We need a tyre for a 6.45 kg scout robot that is thrown over walls and then drives off at up to 15 km/h.

- It sits on a plastic rim 38 mm wide. The rim measures 138.2 mm across at its middle and 137.8 mm at both edges.
- The rolling diameter is 160 mm. Speed and ground clearance depend on it.
- The robot steers by skidding, so the tread is dragged sideways on tarmac. It must also grip mud, gravel and stair edges, equally in both directions.
- A bad landing puts 2.2 kN on one wheel. The rim's spokes take most of the energy, and the tyre should soften the first contact.
- Outdoor use, wet and dry.

Four on each robot, 400 a year.

Between rim and ground there are only 11 mm of radius to work with. I spend 3.5 mm on a closed band, which is bonded to the rim, and 7.5 mm on lugs. Natural rubber, compression moulded, suits the shape and 400 a year.

Three rows of 18 lugs carry the tread. The middle row is turned by 7.5 degrees, so its lugs meet the ground out of step with the shoulder rows. The shoulder lugs are notched on both sides. Each has a low buttress at one end only, which braces it along the tread, so equal grip in both directions is to be tested. The middle lugs are split by a 2 mm slot. All have shallow sipes.

Solid lugs would land hard, so each is cored from the bore. That leaves walls of mostly 2 to 3.5 mm that can buckle and cushion. The thinnest place is about 1 mm, at the shoulder lugs' inner notch, and wear tests should watch it. The shoulder lugs have 5 degrees of draft, which helps the tread segments draw outward.

CAD program (CadQuery, mm):

```python
"""Tyre."""

import math

import cadquery as cq

WHEEL_D = 160
TYRE_W, TYRE_BORE_R, CARCASS_R = 38, 69, 72.5
LUGS, LUG_STAGGER = 18, 7.5
SHOULDER_LUG, MIDDLE_LUG = (11, 9.5), (8.5, 13)  # along the tread, across it
LUG_FOOT, LUG_DRAFT = 0.8, 5  # how far a shoulder lug spreads at its foot, and its draft
BUTTRESS = (2, 2.5)  # half its length, its height
SHOULDER_CORE, MIDDLE_CORE = (6.5, 3.5, 76.5), (4.5, 9, 75)  # along, across, out to this radius

edge, high = TYRE_W / 2, WHEEL_D / 2
(long, wide), (mid_long, mid_wide) = SHOULDER_LUG, MIDDLE_LUG


def around(part, turn=0):
    shape = part.val()
    return cq.Workplane().polarArray(0, turn, 360, LUGS).eachpoint(lambda loc: shape.moved(loc))


def core(along, across, top, z=0):
    start = TYRE_BORE_R - 1
    return cq.Workplane(origin=(start, 0, z)).box(top - start, along, across, centered=(False, True, True))


# notched like a bow tie, with a sipe and a low buttress
u, inner, outer = long / 2 + LUG_FOOT, edge - wide - LUG_FOOT, edge + LUG_FOOT
outline = [(-u, inner), (0, inner + 2.3), (u, inner), (u, outer), (0, outer - 1.7), (-u, outer)]
rise = high - CARCASS_R + 1.5
foot = cq.Wire.makePolygon([cq.Vector(CARCASS_R - 1.5, y, z) for y, z in outline], close=True)
# the draft keeps the corners of the notches sharp
tip = foot.offset2D(-rise * math.tan(math.radians(LUG_DRAFT)), "intersection")[0].translate(cq.Vector(rise, 0, 0))
shoulder = (
    cq.Workplane(obj=cq.Solid.makeLoft([foot, tip]))
    .union(
        cq.Workplane(origin=(CARCASS_R, -long / 2 - BUTTRESS[0] / 2, edge - wide / 2))
        .box(2 * BUTTRESS[1], 2 * BUTTRESS[0], wide - 1)
    )
    .cut(cq.Workplane(origin=(high, 0, edge - wide / 2)).box(2.4, 2 * long, 1))
    .mirror("XY", union=True)
)

# split in two, each half with a sipe
middle = (
    cq.Workplane("YZ", origin=(CARCASS_R - 1.5, 0, 0))
    .rect(mid_long + 1.8, mid_wide + 1.8)
    .workplane(offset=high - CARCASS_R + 1.5)
    .rect(mid_long, mid_wide)
    .loft()
    .cut(cq.Workplane(origin=(high, 0, 0)).box(6, 2 * mid_long, 2))
    .cut(
        cq.Workplane("YZ", origin=(high, 0, 0))
        .pushPoints([(0, mid_wide / 4 + 0.5), (0, -mid_wide / 4 - 0.5)])
        .box(mid_long - 3, 1.4, 2.4)
    )
)

# the lugs are cored from inside, for an even wall that cushions a throw
shoulder_cores = core(*SHOULDER_CORE, z=edge - wide / 2).mirror("XY", union=True)
middle_core = core(*MIDDLE_CORE)

tyre = (
    cq.Workplane()
    .circle(CARCASS_R)
    .extrude(TYRE_W / 2, both=True)
    .union(around(shoulder))
    .union(around(middle, LUG_STAGGER))
    .intersect(cq.Workplane().circle(high - 0.02).extrude(TYRE_W / 2, both=True))
    .cut(cq.Workplane().circle(TYRE_BORE_R).extrude(TYRE_W, both=True))
    .cut(around(shoulder_cores))
    .cut(around(middle_core, LUG_STAGGER))
)

result = tyre
```
